A folding quadcopter needs a roof that also forms the upper half of its four arm pivots. With z from the belly and y toward the tail, it closes on the lower shell at z 22 (59 mm wide, y −64.9 to 62.3), where eight 1.7 × 5 mm screws come up through 1 mm of seat, four on the pivots at x ±51.8, y ±56 and four 25.5 mm inboard along arms 40° off x; the arms have 12.2 mm round hubs, 4.65 mm bores and tops at z 25.9, and fold rearward by 140° in front and forward by 128° behind. Each arm's detent leaf lies in the lower shell with its top at z 20.9, and must be held down from above, 16 mm inboard of the pivot and 6.25 mm off the arm's line on the side away from the fold. A 1 mm canopy closes the front roof from y −63.3 to 5.5, its two screw bosses ending at y −44, z 34.3 and y −3, z 36.3, and a 10.2 mm push button comes through at y 26.8; a hand may push an open arm against its stop with 20 N, 42 mm out, and 100,000 are needed yearly.

ABS, injection moulded, holds thread-forming screws and gives a good outside face. Everything inside, including the pivots, draws downward, so the tool needs no slides.

Each pivot is a 4.4 mm pin with a 1.3 mm pilot, ending at the seam, where the lower post meets it. A ring round its root stops at z 26.05, which leaves 0.15 mm over the arm.

The stub's side wall is cut away where the arm swings. The end of that cut follows the arm's flank at 140° or 128°, so the wall itself is the folded stop. A 1.35 mm rib takes the open stop. A 2 mm peg ends at z 21.1, 0.2 mm over the detent leaf, and keeps it down.

For the canopy I sink a seat 1.05 mm below the roof and leave a ledge 1.5 mm wide. Two bars, 4.4 mm wide and 1.35 mm thick, cross the opening at the bosses' heights and take the screws from below. The button's hole has 0.2 mm of play all round and a flat that keeps the button from turning. The tail steps down three times by 0.6 mm, with the inside following so that the wall stays even.

The part in build123d (millimetres):

```python
"""Upper shell."""

import functools
import math
from build123d import *

WALL = 1.0
RIB = 1.35  # ribs and bars that carry loads
FLANK_WALL = 1.1
STUB_WALL = 1.1
DRAFT = 1.0  # faces that show
CORE_DRAFT = 0.6  # hidden ribs, bosses and bores
PLAY = 0.2
SEAM = 22  # height at which shells, links and pods part
PILOT_D = 1.3
CLEAR_D = 1.9
BOSS_D = 3.7
PLAN = (-64.9, 22.4, 29.5, 21.6, 60, 62.3, 1.6)
FLANK = (-27, 32)  # the straight part of each side
ROOF = [(-66, 29, 14.2, 21), (-53, 36.8, 13.6, 31), (-40, 41.8, 13.3, 35.5), (-27, 44.6, 13.2, 38), (-14, 45.7, 13.4, 39), (-1, 45.2, 13.9, 38),
        (12, 43.8, 14.7, 35.5), (25, 41.5, 15.7, 33), (38, 38.5, 17, 32), (51, 35, 18.4, 37), (64, 31.2, 19.9, 48)]
TOP = 50  # above everything on the body
CANOPY = [(16.2, -63.5), (22.7, -34), (24.2, -1), (14, 5.7)]  # nose corner, a point of the side, rear corner, corner on the crown
LEDGE = 1.5
CANOPY_BARS = [(-44, 34.3), (-3, 36.3)]  # y and top of the bars that the canopy is screwed to
PANELS = [(18.3, 8.6, 16.7), (36.5, 6.7, 11.8), (41.3, 4.7, 8.4)]  # sunk steps of the tail: front y, half widths at front and tail
PANEL_STEP, PANEL_CORNER = 0.6, 1.6
BUTTON_Y = 26.8
BUTTON_D = 10.2
BUTTON_FLAT = 4.5
BUTTON_SKIRT = 37.8
STANCE = 10
ROTOR_X, ROTOR_Y, ARM_ANGLE, LINK = 84, 83, 40, 42
FRONT_FOLD, REAR_FOLD = 140, 128
STUB_R, STUB_L, STUB_ROOT, STUB_EDGE = 8.9, 50, 13.1, 1.8
STUB_Z = (15.5, 28.6)
OVAL = (-16.3, 5.5, 9.5, 0.6)  # recess on the stub: from, to, width, depth
STUB_SCREW_X = -25.5
LINK_Z = (17.9, 25.9)
SHOULDER_X, SHOULDER_W, NECK_X, NECK_W = 3, 7.3, 34, 6.2  # the link's half width at its root and at the pod
POST_D, PIN_D = 5.8, 4.4  # the elbow's post in the lower and in the upper shell
CAM_R = 5
LEAF_T = 2.4
LEAF_H = 3.9
LEAF_Z = 17
LEAF_FACE, FULCRUM_X = -CAM_R - 0.05, -13
LEAF_PIN = (-25, LEAF_FACE - LEAF_T / 2)
SKIRT_R = (5.1, 6.1)
MODULE = 0.3
PINION_TEETH = 9
GEAR_TEETH = 48
CENTRES = MODULE * (PINION_TEETH + GEAR_TEETH) / 2


def spot(x, y, z):
    """A point of the craft as it stands on its feet."""
    return x, y, z + STANCE


class Arm:
    """One corner. Its arm is a link with the rotor's pod at the end. hand is 1 where the link folds anticlockwise and the rotor turns clockwise, else -1."""

    def __init__(self, name, side, end):
        self.name, self.side, self.end, self.hand = name, side, end, -side * end
        self.fold = FRONT_FOLD if end < 0 else REAR_FOLD
        self.angle = math.degrees(math.atan2(end * math.sin(math.radians(ARM_ANGLE)), side * math.cos(math.radians(ARM_ANGLE))))
        self.pod = Location((side * ROTOR_X, end * ROTOR_Y, 0), self.angle)
        self.elbow = self.pod * Location((-LINK, 0, 0))
        self.motor = self.pod * Location((-CENTRES, 0, 0))
        self.rotor = Location(self.pod.position, 90)

    def at(self, x, y, z):
        """A point of the arm, with y toward the side it folds to."""
        return spot(*(self.elbow * Location((x, y * self.hand, z))).position)


ARMS = [Arm("front left", 1, -1), Arm("rear right", -1, 1), Arm("front right", -1, -1), Arm("rear left", 1, 1)]


def polar(r, angle):
    return r * math.cos(math.radians(angle)), r * math.sin(math.radians(angle))


def outline(*points):
    clockwise = sum(a[0] * b[1] - a[1] * b[0] for a, b in zip(points, points[1:] + points[:1])) < 0
    with BuildSketch() as sketch:
        Polygon(*(points[::-1] if clockwise else points), align=None)
    return sketch.face()


def rect(x0, x1, y0, y1, r=0):
    with BuildSketch() as sketch, Locations(((x0 + x1) / 2, (y0 + y1) / 2)):
        if r:
            RectangleRounded(abs(x1 - x0), abs(y1 - y0), r)
        else:
            Rectangle(abs(x1 - x0), abs(y1 - y0))
    return sketch.face()


def disc(d, x=0, y=0):
    with BuildSketch() as sketch, Locations((x, y)):
        Circle(d / 2)
    return sketch.face()


def oval(x0, x1, width):
    with BuildSketch() as sketch, Locations(((x0 + x1) / 2, 0)):
        SlotOverall(x1 - x0, width)
    return sketch.face()


def both_sides(half):
    """The whole of an outline that is symmetric about x = 0."""
    return outline(*half, *[(-x, y) for x, y in reversed(half)])


def prism(face, z0, z1, draft=0.0):
    """The sketch at z0, extruded to z1 and narrowing on the way."""
    face, height = face.moved(Location((0, 0, z0))), (0, 0, abs(z1 - z0))
    solid = Solid.extrude_taper(face, height, draft) if draft else Solid.extrude(face, height)
    return solid if z1 > z0 else solid.mirror(Plane.XY.offset(z0))


def pad(face, z0, z1, draft=0.0):
    add(prism(face, z0, z1, draft))


def pocket(face, z0, z1, draft=0.0):
    add(prism(face, z0, z1, draft), mode=Mode.SUBTRACT)


def peg(d, tip, root, draft=CORE_DRAFT):
    """A round peg, d across at its tip and wider toward its root."""
    length = abs(root - tip)
    return Solid.make_cone(d / 2, d / 2 + length * math.tan(math.radians(draft)), length, Plane((0, 0, tip), z_dir=(0, 0, root - tip)))


def boss(d, tip, root):
    add(peg(d, tip, root))


def cored(d, bottom, mouth):
    add(peg(d, bottom, mouth), mode=Mode.SUBTRACT)


def lead_in(d, mouth, way, size=0.3):
    """Chamfers the mouth of a bore that runs from there along way * z."""
    add(Solid.make_cone(d / 2 + size, d / 2 - size, 2 * size, Plane((0, 0, mouth), z_dir=(0, 0, way))), mode=Mode.SUBTRACT)


def pilot(mouth, bottom):
    cored(PILOT_D - 0.05, bottom, mouth)
    lead_in(PILOT_D, mouth, math.copysign(1, bottom - mouth), PLAY)


def swung(face, angle=360, start=0):
    return Solid.revolve(Plane.XZ * face, angle, Axis.Z).rotate(Axis.Z, start)


def plan(row=PLAN, inset=0.0):
    nose, nose_w, width, tail_w, corner, tail, r = row
    end = RIB / WALL * inset  # nose and tail take the knocks, and their walls are thicker
    nose, nose_w, width, tail_w, corner, tail = nose + end, nose_w - 0.8 * inset, width - inset, tail_w - 0.6 * inset, corner - end, tail - end
    with BuildSketch() as sketch:
        with BuildLine():
            Line((-nose_w, nose), (nose_w, nose))
            for s in (1, -1):
                TangentArc((s * width, FLANK[0]), (s * nose_w, nose), tangent=(0, -1))
                Line((s * width, FLANK[0]), (s * width, FLANK[1]))
                TangentArc((s * width, FLANK[1]), (s * tail_w, corner), tangent=(0, 1))
            ThreePointArc((tail_w, corner), (0, tail), (-tail_w, corner))
        make_face()
        fillet([v for v in sketch.vertices() if not FLANK[0] - 1 < v.Y < FLANK[1] + 1], max(r - inset, 0.5))
    return sketch.face()


@functools.cache
def roof(depth=0.0):
    """All that lies this far or more under the crown and its two side facets."""
    sections, reach = [], PLAN[2] + 2
    for k, (y, z, crown, slope) in enumerate(ROOF):
        before, after = ROOF[max(k - 1, 0)], ROOF[min(k + 1, len(ROOF) - 1)]
        drop = depth * math.hypot(1, (after[1] - before[1]) / (after[0] - before[0]))
        z, crown = z - drop, crown - drop * math.tan(math.radians(slope / 2))
        half = [(reach, 0), (reach, z - (reach - crown) * math.tan(math.radians(slope))), (crown, z)]
        sections.append(Wire.make_polygon([(x, y, h) for x, h in half] + [(-x, y, h) for x, h in reversed(half)]))
    return Solid.make_loft(sections)


@functools.cache
def cabin(depth=0.0):
    """The body above the seam, this far under its skin."""
    return (prism(plan(inset=depth * FLANK_WALL / WALL), SEAM, TOP, CORE_DRAFT) & roof(depth)).solid()


@functools.cache
def stub(z, depth=0.0):
    """Half a stub, from the seam to its top or bottom face at z, this far under its skin."""
    taper = math.degrees(math.atan2(STUB_ROOT - STUB_R, STUB_L))
    r, far = STUB_R - depth, z - math.copysign(depth * STUB_WALL / WALL, z - SEAM)
    with BuildSketch() as profile:
        add(outline((0, SEAM), (r, SEAM), (r - abs(far - SEAM) * math.tan(math.radians(DRAFT)), far), (0, far)))
        if z > SEAM:
            chamfer(profile.vertices().sort_by(Axis.X)[-2], STUB_EDGE - 0.6 * depth)
        else:
            fillet(profile.vertices().sort_by(Axis.X)[-2], STUB_EDGE - depth)
    with BuildPart() as part:
        add(swung(profile.face(), 180 - 2 * taper, taper - 90))
        for s in (1, -1):
            extrude((Plane.XZ * profile.face()).rotate(Axis.Z, s * (90 - taper)), STUB_L, dir=polar(1, s * (180 - taper)))
        pad(outline((0, 0), polar(STUB_L, 180 - taper), polar(STUB_L, taper - 180)), SEAM, far)
    return part.solid()


def link_mouth(arm, z):
    """What is cut from a stub's walls for its link: one end of the cut is the folded stop, and the open stop's rib stands at the other."""
    flank = [Vector(x, w).rotate(Axis.Z, arm.fold) for x, w in ((SHOULDER_X, SHOULDER_W), (NECK_X, NECK_W))]
    on_flank = lambda y: (flank[0].X + (flank[1].X - flank[0].X) * (y - flank[0].Y) / (flank[1].Y - flank[0].Y), y)
    out = STUB_R + 4
    points = [(SHOULDER_X, -out), (out, -out), (out, out), on_flank(out), on_flank(CAM_R), (SHOULDER_X, CAM_R)]
    return prism(outline(*[(x, y * arm.hand) for x, y in points]), SEAM, z, DRAFT).moved(arm.elbow)


def canopy_plan(grow=0.0):
    (x0, y0), (x1, y1), (x2, y2), (x3, y3) = CANOPY
    nose, side, rear, crown = (x0 + 0.75 * grow, y0 - grow), (x1 + grow, y1), (x2 + grow, y2 + grow / 2), (x3 + 0.3 * grow, y3 + grow)
    flip = lambda p: (-p[0], p[1])
    with BuildSketch() as sketch:
        with BuildLine():
            ThreePointArc(nose, side, rear)
            Polyline(rear, crown, flip(crown), flip(rear))
            ThreePointArc(flip(rear), flip(side), flip(nose))
            Line(flip(nose), nose)
        make_face()
    return sketch.face()


def panel_plan(step, grow=0.0):
    y, front, rear = PANELS[step]
    corner = [(front + grow, y - grow)] if step else [(front - PANEL_CORNER + grow / 2, y - grow), (front + 0.3 + grow, y + PANEL_CORNER - grow / 2)]
    return both_sides([*corner, (rear + grow, ROOF[-1][0] - 0.5)])


def button_plan(grow=0.0):
    with BuildSketch() as sketch:
        Circle(BUTTON_D / 2 + grow)
        split(bisect_by=Plane.XZ.offset(-BUTTON_FLAT - grow))
    return sketch.face()


def above(face, depth):
    """What lies over this sketch, down to depth under the roof."""
    return prism(face, SEAM + 2, TOP) - roof(depth)


def open_stop(arm, root):
    """The rib in each shell that the link's shoulder meets."""
    face = rect(SHOULDER_X - RIB, SHOULDER_X + 0.1, -arm.hand * (SKIRT_R[1] + PLAY), -arm.hand * (STUB_R - 0.8))
    return prism(face, root, SEAM, DRAFT).moved(arm.elbow)


def arm_places(x, y=0):
    return [arm.elbow * Location((x, y * arm.hand, 0)) for arm in ARMS]


@functools.cache
def make_upper_shell():
    ceiling = STUB_Z[1] - STUB_WALL
    start, end, width, depth = OVAL
    with BuildPart() as part:
        add(cabin())
        with Locations(arm_places(0)):
            add(stub(STUB_Z[1]))
        # the room, kept lower under the canopy's ledge and the tail's steps
        with BuildPart(mode=Mode.SUBTRACT):
            add(cabin(WALL))
            add(above(canopy_plan(WALL), 2.1 * WALL), mode=Mode.SUBTRACT)
            for step in range(len(PANELS)):
                add(above(panel_plan(step, WALL), (step + 1) * PANEL_STEP + WALL), mode=Mode.SUBTRACT)
            with Locations(arm_places(0)):
                add(stub(STUB_Z[1], WALL))
        for step in range(len(PANELS)):
            add(above(panel_plan(step), (step + 1) * PANEL_STEP), mode=Mode.SUBTRACT)
        with Locations((0, BUTTON_Y)):
            pocket(button_plan(PLAY), BUTTON_SKIRT - 1, TOP)
        # the canopy's seat and its two bars
        add(above(canopy_plan(), 1.05 * WALL), mode=Mode.SUBTRACT)
        pocket(canopy_plan(-LEDGE), SEAM + 2, TOP)
        for y, z in CANOPY_BARS:
            add(prism(rect(-PLAN[2], PLAN[2], y - 2.2, y + 2.2), z - RIB, z) & roof(1.5 * WALL))
            pocket(disc(CLEAR_D, 0, y), z - RIB, z)
        # stubs: link mouth and oval recess
        add([link_mouth(arm, LINK_Z[1] + PLAY) for arm in ARMS], mode=Mode.SUBTRACT)
        with Locations(arm_places(0)):
            pad(oval(start - WALL, end + WALL, width + 2 * WALL), ceiling - depth, ceiling + 0.3)
            pocket(oval(start, end, width), STUB_Z[1], STUB_Z[1] - depth, 20)
            pad(disc(POST_D + 2), ceiling, LINK_Z[1] + 0.15)
            boss(PIN_D, SEAM, ceiling)
        with Locations(arm_places(STUB_SCREW_X)):
            boss(BOSS_D, SEAM, ceiling + 0.3)
        with Locations(arm_places(0) + arm_places(STUB_SCREW_X)):
            pilot(SEAM, ceiling - 0.4)
        add([open_stop(arm, ceiling + 0.3) for arm in ARMS])
        with Locations(arm_places(FULCRUM_X - 3, LEAF_PIN[1])):
            boss(2, LEAF_Z + LEAF_H + PLAY, ceiling + 0.3)
    return part.part


result = make_upper_shell()
```
